This tray hangs under a laptop stand and carries its fan. Datum: fan axis x = y = 0, stand's face z = 0, y rearward; mm.

- Meets the deck's underside at z −2.4, which curves down at R11.6 from y 107 (z −3.9 at y 113); 2.9 screws at (±87, ±86) into bosses ending at z −15.
- Fan: Ø130, 20 high; base ears reach r 28.7; 2.2 screws on r 25.5 at 30°, 150°, 270°; centring pin Ø3.5.
- Mesh underside z −0.8, at least 6 above the hub; they must not touch with 30 N on the mesh or 25 N from below.
- Leg: axle Ø10 at y 102, z −16.5, held down by ribs of the deck at x ±95.5; arms from x ±97. Cams 4 wide at x ±86, lobe radius 8.3, end notches seating an R1 bump at radius 8. Both ends must click.
- Lead Ø2.8, 0.7 m, and plug 22 × 16 × 8 stow underneath.
- Air enters; a Ø12 probe must not.
- Desk: z −33 at y −95, falling 4.7° rearward.
- 100,000 yearly.

The fan's 20 mm and the gap to the mesh put the floor at z −27. The tray is moulded in ABS with 2 mm walls.

Sixteen rows of slots, 6 mm wide, let air in. The widest way in, the lead's window, is 11 × 20 mm, so the probe stays out. Eight props outside the impeller hold up the mesh. Three keels, 7 mm deep, stiffen the floor under the motor and clear the desk by 3.4 mm.

Two tongues cut into the floor click behind the cams. Each is 3 mm thick and 26 mm long to its bump, and bends 1.7 mm over the lobe: 1.5 × 3 × 1.7/26² = 1.1% strain. They rest bent by 0.4 mm, so the leg stays tight.

Hooks hold the lead below the blades. Underneath are two cleats for winding it and a cradle with jaws for the plug. Windows in the floor let the mould form all these without slides.

The part in CadQuery (millimetres):

```python
"""Tray."""

from math import copysign, cos, radians, sin, sqrt, tan
import cadquery as cq

WIDTH = 360
DRAFT = 0.6
LIP_Y, LIP_R, LIP_ANGLE = -141, 4, 28
BEND_Y, BEND_R, SKIRT_ANGLE = 117.5, 14, 72
WALL = 2.4
RIB = 1.4
RECESS = 0.8
BOSS_Z = -15
SCREW_HOLE = 3.2
TRAY_SCREWS = [(x, y) for x in (-87, 87) for y in (-86, 86)]
LUG_T = 2
TRAY_X, TRAY_Y, TRAY_Z, TRAY_WALL = 96.5, (-95, 113), -29, 2
FLOOR = TRAY_Z + TRAY_WALL
VENT_W, VENT_PITCH, VENT_ROWS, VENT_TOP = 6, 9.25, 16, 63
VENT_X, SIDE_VENT_X, BAR, RING_R = 80, (82.5, 93.5), 3, 54
SEAT_R, SPOKE_W = 29, 16
CORD_WINDOW, CORD_WINDOW_Y = (11, 20), 88
TIE_SLOT, TIE_AT = (5, 3), (-14, 81)
BARS = [VENT_TOP - (k + 0.5) * VENT_PITCH for k in range(VENT_ROWS - 1)]  # between the rows of slots
KEELS, KEEL_T, KEEL_H, KEEL_TAPER = BARS[4:9:2], 1.6, 7, 20  # ribs under the bars that carry the motor seat
POSTS = [(22, 72), (76, BARS[4]), (75, BARS[9]), (26, BARS[14])]  # props round the impeller, each side
GUIDE_H, HOOK_L, HOOK_T = 1.2, 4, 1.4
HOOKS = [(1, 36), (-1, 48), (1, 60)]  # the side and place of each hook over the lead
CLEAT_X, CLEAT_Y, CLEAT_W, CLEAT_GAP = (65, 80.5), 78, 14, 1.5
CLEAT_DROP = 9.5
CORD_D = 2.8
SPINE_L, SPINE_T, SPINE_H = 16, 2.2, 4  # rib round the back of a cleat
PLUG_X, PLUG_BODY = 22, (22, 16, 8)
CRADLE_Y, CRADLE_H, CRADLE_STOP, CRADLE_PLAY = 3.8, 4, 1.6, 0.2  # ribs over the plug, with a stop at each end
JAW_X, JAW_WINDOW = (29, 37), 2.2
JAW = [(0.3, 0), (0.2, 10.7), (-0.7, 11.6), (-0.7, 12), (0.3, 13.8), (1.2, 13.8), (1.6, 0.6), (2.1, 0)]
AXLE_Y = 102
AXLE_Z = -16.5
AXLE_D = 10
AXLE_PLAY = 0.3
FORK_X = (110.5, 112.5)
CAM_X = 86
CAM_W = 4
BUMP_R, BUMP_SEAT, PRELOAD = 1, 8, 0.4  # the bump sits so far from the axle, with its tongue bent by the preload
TONGUE_X, TONGUE_ROOT, TONGUE_W, TONGUE_T, TONGUE_SLOT = (60, 88.5), 20, 13, 3, 1.5
SPIGOT_D = 3.5
PEG_PLAY = 0.2
FAN_SCREW_R = 25.5
FAN_SCREW_ANGLE = 30
FAN_SCREW_HOLE = 2.5
BUMP_Z = AXLE_Z - BUMP_SEAT + PRELOAD
FAN_SCREWS = [(FAN_SCREW_R * cos(radians(FAN_SCREW_ANGLE + 120 * k)),
               FAN_SCREW_R * sin(radians(FAN_SCREW_ANGLE + 120 * k))) for k in range(3)]


def rounded(corners):
    """A sketch from rows of (u, v, corner radius)."""
    points = [corner[:2] for corner in corners]
    outline = cq.Sketch().polygon([*points, points[0]])
    for u, v, r in corners:
        if r:
            outline = outline.reset().vertices(cq.selectors.NearestToPointSelector((u, v, 0))).fillet(r)
    return outline.reset()


def mirrored(corners):
    return [(-u, v, r) for u, v, r in corners[::-1]]


def patch(x0, x1, y0, y1, r=0):
    x0, x1 = sorted((x0, x1))
    return rounded([(x0, y0, r), (x1, y0, r), (x1, y1, r), (x0, y1, r)])


def drafted(sketch, z0, z1, angle=DRAFT):
    """The sketch drawn from z0 to z1, narrowing on its way."""
    return cq.Workplane(origin=(0, 0, z0)).placeSketch(sketch).extrude(z1 - z0, taper=angle)


def across(sketch, x0=-WIDTH, x1=WIDTH):
    """A side view (y, z) drawn along x."""
    return cq.Workplane("YZ", origin=(x0, 0, 0)).placeSketch(sketch).extrude(x1 - x0)


def pair(solid):
    """The solid and its mirror image on the other side."""
    return solid.mirror("YZ", union=True)


def arched(z, r, end_z, end_r, x0, x1):
    """A half round below or above the axle, which opens out toward the height end_z, drawn along x."""
    return (
        cq.Workplane("YZ", origin=(x0, AXLE_Y, 0))
        .moveTo(-r, z)
        .threePointArc((0, z + copysign(r, z - end_z)), (r, z))
        .lineTo(end_r, end_z)
        .lineTo(-end_r, end_z)
        .close()
        .extrude(x1 - x0)
    )


def under(drop, skirt=SKIRT_ANGLE):
    """All that lies under the deck's wave of lip, flat and skirt, lowered by drop."""
    lip, bend = LIP_Y - drop * tan(radians(LIP_ANGLE / 2)), BEND_Y - drop * tan(radians(skirt / 2))
    run, fall = 80, 100
    return across(rounded([(lip - run, -drop - fall, 0), (bend + fall / tan(radians(skirt)), -drop - fall, 0),
                           (bend, -drop, BEND_R - drop), (lip, -drop, LIP_R + drop),
                           (lip - run, run * tan(radians(LIP_ANGLE)) - drop, 0)]))


def axle_notch(z):
    """The seat of the leg's journals, which opens out toward the height z."""
    r, reach = (AXLE_D + AXLE_PLAY) / 2, FORK_X[1] + 1
    return arched(AXLE_Z, r, z, r + 0.3, -reach, reach)


def tray_plan(inset):
    x, front, rear = TRAY_X - inset, TRAY_Y[0] + inset, TRAY_Y[1] - inset
    return rounded([(-x, front, 8 - inset), (x, front, 8 - inset), (x, rear, 5 - inset), (-x, rear, 5 - inset)])


def cleat_windows():
    window = patch(*CLEAT_X, CLEAT_Y - CLEAT_W / 2, CLEAT_Y + CLEAT_W / 2, 3)
    return pair(drafted(window, FLOOR, TRAY_Z - CLEAT_DROP, 1))


def hook_windows():
    return [drafted(patch(-side * 0.5, side * (CORD_D / 2 + 0.5), y - HOOK_L / 2 - 0.3, y + HOOK_L / 2 + 0.3),
                    TRAY_Z, FLOOR + CORD_D + 0.1) for side, y in HOOKS]


def grille():
    """The intake slots: rows cut into columns by straight bars, a ring, the motor seat and its spoke."""
    rows = [VENT_TOP - k * VENT_PITCH for k in range(VENT_ROWS)]
    bar_x, slots = (VENT_X + BAR / 2) / 2, []
    for y in rows:
        seat = sqrt(max(SEAT_R ** 2 - max(abs(y) - VENT_W / 4, 0) ** 2, 0))
        start = max(seat, SPOKE_W / 2 if y > 0 else BAR / 2)
        bar = max(bar_x, sqrt(max(RING_R ** 2 - y ** 2, 0)))
        slots += [(start, bar - BAR / 2, y), (bar + BAR / 2, VENT_X, y)]
    slots += [(*SIDE_VENT_X, y) for y in BARS]
    return [patch(side * x0, side * x1, y - VENT_W / 2, y + VENT_W / 2, 2.5)
            for x0, x1, y in slots for side in (-1, 1)]


tray = drafted(tray_plan(0), -WALL, TRAY_Z).faces("<Z").edges().fillet(2.5)
cavity = drafted(tray_plan(TRAY_WALL), -WALL, FLOOR).faces("<Z").edges().fillet(0.5)
tray = tray.cut(cavity).intersect(under(WALL))

# screw towers
base = cq.Workplane(origin=(0, 0, TRAY_Z))
towers = base.pushPoints(TRAY_SCREWS)
tower = cq.Solid.makeCone(5.2, 5, BOSS_Z - TRAY_Z)
bore = cq.Solid.makeCone(3.5, 3.3, BOSS_Z - TRAY_Z - LUG_T)
tray = (
    tray.union(towers.eachpoint(lambda loc: tower.moved(loc)))
    .cut(towers.eachpoint(lambda loc: bore.moved(loc)))
    .cut(towers.circle(SCREW_HOLE / 2).extrude(BOSS_Z - TRAY_Z))
)

# stiffened notches for the leg's axle; thick detent tongues, each with a bump
pad = drafted(patch(TRAY_X - 2 * TRAY_WALL, TRAY_X - 1, AXLE_Y - AXLE_D, TRAY_Y[1] - 2), FLOOR, AXLE_Z + 2, 1)
tray = tray.union(pair(pad)).cut(axle_notch(0))
tongue = (
    cq.Workplane(origin=((sum(TONGUE_X) - TONGUE_ROOT) / 2, AXLE_Y, TRAY_Z))
    .box(TONGUE_X[1] - TONGUE_X[0] + TONGUE_ROOT, TONGUE_W, TONGUE_T, centered=(True, True, False))
    .union(arched(BUMP_Z, BUMP_R, FLOOR, 2 * BUMP_R, CAM_X - CAM_W / 2, CAM_X + CAM_W / 2))
)
tray = tray.union(pair(tongue))

# keels keep the impeller off the mesh, and props the mesh off the impeller
end, depth = VENT_X + 2, TRAY_Z - KEEL_H
keel = across(rounded([(-KEEL_T / 2, TRAY_Z, 0), (KEEL_T / 2, TRAY_Z, 0), (KEEL_T / 2 - 0.1, depth, 0),
                       (0.1 - KEEL_T / 2, depth, 0)]))
half = [(end - KEEL_TAPER, depth, 30), (end, TRAY_Z - 1, 0), (end, TRAY_Z, 0)]
keel = keel.intersect(cq.Workplane("XZ").placeSketch(rounded(mirrored(half) + half)).extrude(KEEL_T, both=True))
for y in KEELS:
    tray = tray.union(keel.translate((0, y, 0)))
for x, y in POSTS:
    tray = tray.union(pair(drafted(patch(x - 4, x + 4, y - 0.9, y + 0.9, 0.6), FLOOR, -RECESS)))

# channel for the lead, which is pressed in under hooks from alternate sides
for side in (-1, 1):
    x = side * (CORD_D / 2 + 1)
    tray = tray.union(drafted(patch(x - RIB / 2, x + RIB / 2, SEAT_R + 3, VENT_TOP), FLOOR, FLOOR + GUIDE_H))
for side, y in HOOKS:
    hook = patch(-side * 0.1, side * (CORD_D / 2 + 0.5 + HOOK_T), y - HOOK_L / 2, y + HOOK_L / 2)
    tray = tray.union(drafted(hook, FLOOR, FLOOR + CORD_D + HOOK_T))
for window in hook_windows():
    tray = tray.cut(window)

# cradle and jaws for the plug, and cleats to wind the lead on
x0, x1 = PLUG_X - CRADLE_PLAY, PLUG_X + PLUG_BODY[0] + CRADLE_PLAY
for side in (-1, 1):
    y = CLEAT_Y + side * CRADLE_Y
    rib = patch(x0 - WALL, x1 + WALL, y - RIB / 2, y + RIB / 2)
    tray = tray.union(drafted(rib, TRAY_Z, TRAY_Z - CRADLE_H - CRADLE_STOP))
plug = (
    cq.Workplane(origin=((x0 + x1) / 2, CLEAT_Y, TRAY_Z - CRADLE_H))
    .rect(x1 - x0, PLUG_BODY[1])
    .extrude(-PLUG_BODY[2])
)
tray = tray.cut(plug)
for side in (-1, 1):
    jaw = [(CLEAT_Y + side * (PLUG_BODY[1] / 2 + y), TRAY_Z - z, 0) for y, z in JAW]
    tray = tray.union(across(rounded(jaw), *JAW_X))
cleat = patch(CLEAT_X[0] - 2.2, CLEAT_X[1] - CLEAT_GAP, CLEAT_Y - CLEAT_W / 2 + CLEAT_GAP,
              CLEAT_Y + CLEAT_W / 2 - CLEAT_GAP, 2)
spine = patch(CLEAT_X[0] - SPINE_L / 2, CLEAT_X[0] + SPINE_L / 2, CLEAT_Y - SPINE_T / 2, CLEAT_Y + SPINE_T / 2, 0.8)
roof = TRAY_Z - CLEAT_DROP - TRAY_WALL
tray = (
    tray.union(pair(drafted(cleat, TRAY_Z, roof, 1)))
    .union(pair(drafted(spine, TRAY_Z, roof - SPINE_H)))
    .cut(cleat_windows())
)

# openings in the floor
tongue_slots = (
    cq.Sketch()
    .rect(2 * (TONGUE_X[1] + TONGUE_SLOT), TONGUE_W + 2 * TONGUE_SLOT)
    .rect(2 * TONGUE_X[1], TONGUE_W, mode="s")
    .rect(2 * TONGUE_X[0], 2 * TONGUE_W, mode="s")
)
cord_window = cq.Sketch().rect(*CORD_WINDOW).vertices().fillet(2).reset()
tie_slot = cq.Sketch().rect(*TIE_SLOT).vertices().fillet(0.5).reset()
jaw_pitch = PLUG_BODY[1] + 2 * JAW[0][0] - JAW_WINDOW
jaw_windows = [(sum(JAW_X) / 2, CLEAT_Y + side * jaw_pitch / 2) for side in (-1, 1)]
tray = (
    tray.cut(base.pushPoints([(0, AXLE_Y)]).placeSketch(tongue_slots).extrude(TRAY_WALL))
    .cut(base.pushPoints([(0, CORD_WINDOW_Y)]).placeSketch(cord_window).extrude(TRAY_WALL))
    # windows over the jaws' barbs
    .cut(base.pushPoints(jaw_windows).rect(JAW_X[1] - JAW_X[0], JAW_WINDOW).extrude(TRAY_WALL))
    .cut(base.pushPoints([TIE_AT]).placeSketch(tie_slot).extrude(TRAY_WALL))
    .cut(base.pushPoints(FAN_SCREWS).circle(FAN_SCREW_HOLE / 2).extrude(TRAY_WALL))
    .cut(base.circle((SPIGOT_D + PEG_PLAY) / 2).extrude(TRAY_WALL))
    .cut(base.placeSketch(*grille()).extrude(TRAY_WALL))
)

result = tray
```
